- Joins the sensor head of an indoor robot to its mast.
- Datum: mast axis at the tube's top end; angles from the front.
- Mast: 90 mm tube with 2 mm wall. It has three 4.5 mm holes, 12 mm below datum, at 75° left, 75° right and 180°, for M4 x 10 screws.
- The head stands on three posts, on a 31 mm radius at 0° and ±120°. An M6 screw through each reaches 13 mm into the cap.
- Two cables, 6 mm and 3 mm, pass down the middle with their plugs.
- Load: a head of about 2.5 kg, and a push of 110 N from front or rear, or 70 N from the side, 136 mm above datum.
- One per robot, 12 robots a year.

A plug that drops into the tube and rests on its end is round throughout, so I turn it from 6061-T6 and then drill it in a jig.

The top flange is 8 mm thick and 89.6 mm across, just under the tube's size, so no edge stands out. The spigot is 85.7 mm, 0.3 mm less than the tube's bore, and 22 mm long. That puts the three M4 holes well inside it, with 10 mm beyond their centres.

The push gives about 15 N m, which is little for three M6 screws. Their threads run 16 mm deep from the top, 3 mm more than the screws need. The side holes lie at least 45° from them, so the two sets don't meet.

A 30 mm bore passes cables and plugs, and still leaves 13 mm of metal beside each M6 thread.

The part in build123d (millimetres):

```python
"""Mast cap. z = 0 is its top."""

import math
from build123d import *

BODY_R = 235
MAST_D = 90
MAST_WALL = 2
LAMP_Z = 1612
CAP_T, CAP_SPIGOT, CAP_BORE, CAP_BOLT_R, CAP_TAP, CAP_SCREW_Z, CAP_SCREWS = 8, 22, 30, 31, 16, 1592, (-75, 75, 180)
ON = (Align.CENTER, Align.CENTER, Align.MIN)


def polar(r, bearing):
    return r * math.sin(math.radians(bearing)), -r * math.cos(math.radians(bearing))


def around(bearing, z, r=BODY_R):
    """A place on an upright cylinder: z points outward, y up."""
    return Pos(0, 0, z) * Rot(0, 0, bearing) * Pos(0, -r, 0) * Rot(90, 0, 0)


def three(r, first=0):
    return [polar(r, first + 120 * k) for k in range(3)]


def drill(d, places, deep):
    """Holes that reach so far to both sides of each place."""
    with Locations(*places):
        Cylinder(d / 2, 2 * deep, mode=Mode.SUBTRACT)


def disc(d, z0, z1, mode=Mode.ADD):
    with Locations((0, 0, z0)):
        Cylinder(d / 2, z1 - z0, align=ON, mode=mode)


CAP_BOLTS = three(CAP_BOLT_R)

spigot = MAST_D - 2 * MAST_WALL - 0.3
with BuildPart() as cap:
    disc(MAST_D - 0.4, -CAP_T, 0)
    disc(spigot, -CAP_T - CAP_SPIGOT, -CAP_T)
    chamfer(cap.edges().group_by(Axis.Z)[0], 1)
    drill(CAP_BORE, [(0, 0, 0)], 2 * CAP_SPIGOT)
    drill(6, CAP_BOLTS, CAP_TAP)
    drill(5, CAP_BOLTS, 2 * CAP_SPIGOT)
    drill(4, [around(a, CAP_SCREW_Z - LAMP_Z, spigot / 2) for a in CAP_SCREWS], 10)
    drill(3.3, [around(a, CAP_SCREW_Z - LAMP_Z, spigot / 2) for a in CAP_SCREWS], 13)

result = cap.part
```
